This arm holds up the door of a laboratory fridge and also keeps the door closer's spindle from turning. We build 2,000 fridges a year, with one arm each.

All positions are from the hinge axis. The arm is welded to a steel plate whose front face is 54 behind the axis; that plate reaches 70.5 inboard and 17.5 outboard. The cabinet's side is 20 outboard. The spindle is 14.95 in diameter, and its lowest 8 mm, which the arm holds, has one flat, 5 from the axis on the cabinet's side. A bearing flange, 23 across, turns on the arm's top face, 9 below the door's lower edge. A stop block 14 wide will be welded on top, from 21 to 54 behind the axis. Castor pedals swing 42 below the door's edge.

The door weighs 226 N, all of it on this arm. The closer twists the spindle with up to 6.4 N m before friction, and slack there is felt at the door.

Weight bends the arm and the closer twists it, and one flat piece of 8 mm S355 can take both. It is laser cut, welded to its plate and then zinc plated.

Round the axis the arm has a radius of 20, which fully supports the 23 mm bearing flange and leaves 12.5 of steel round the bore. Towards the plate it widens to 69. The widening is all on the inboard side, because the cabinet's side is only 20 outboard. At the weld the door gives 226 x 54 = 12,200 N mm. Over a section modulus of 69 x 8² / 6 = 736 mm³ that is 17 MPa, far below the steel's 355.

The bore is 15.05 with a flat 5.05 from the axis, so the spindle has 0.05 of play a side. The twist presses on the end of that flat with about 6,400 / 5.56 = 1,150 N. The bore is cut 0.4 small all round and then broached, since a laser edge would not hold so close a fit.

CAD program (build123d, mm):

```python
"""Hinge arm."""

from build123d import *

D = 867
FRONT = -D / 2
FACE = FRONT + 83  # the cabinet's front, on which the gasket seals
HINGE_Y = FRONT + 24
HINGE_T = 5
ARM_T = 8
PIN_D = 14.95
KEY_FLAT = 5
KEY_PLAY = 0.05
ARM_L = FACE - HINGE_T - HINGE_Y
PLATE_R = 20


def keyed(stock=0):
    """The bore with one flat that keys the closer's spindle; with stock, as it is before broaching."""
    with BuildSketch() as s:
        Circle(PIN_D / 2 + KEY_PLAY - stock)
        with Locations((0, KEY_FLAT + KEY_PLAY - stock)):
            Rectangle(PIN_D, PIN_D, align=(Align.CENTER, Align.MIN), mode=Mode.SUBTRACT)
    return s.sketch


stock = 0

with BuildPart() as p:
    with BuildSketch():
        Polygon((-PLATE_R, 0), (PLATE_R, 0), (17, ARM_L), (-52, ARM_L), align=None)
        Circle(PLATE_R)
        add(keyed(stock), mode=Mode.SUBTRACT)
    extrude(amount=ARM_T)

result = p.part
```
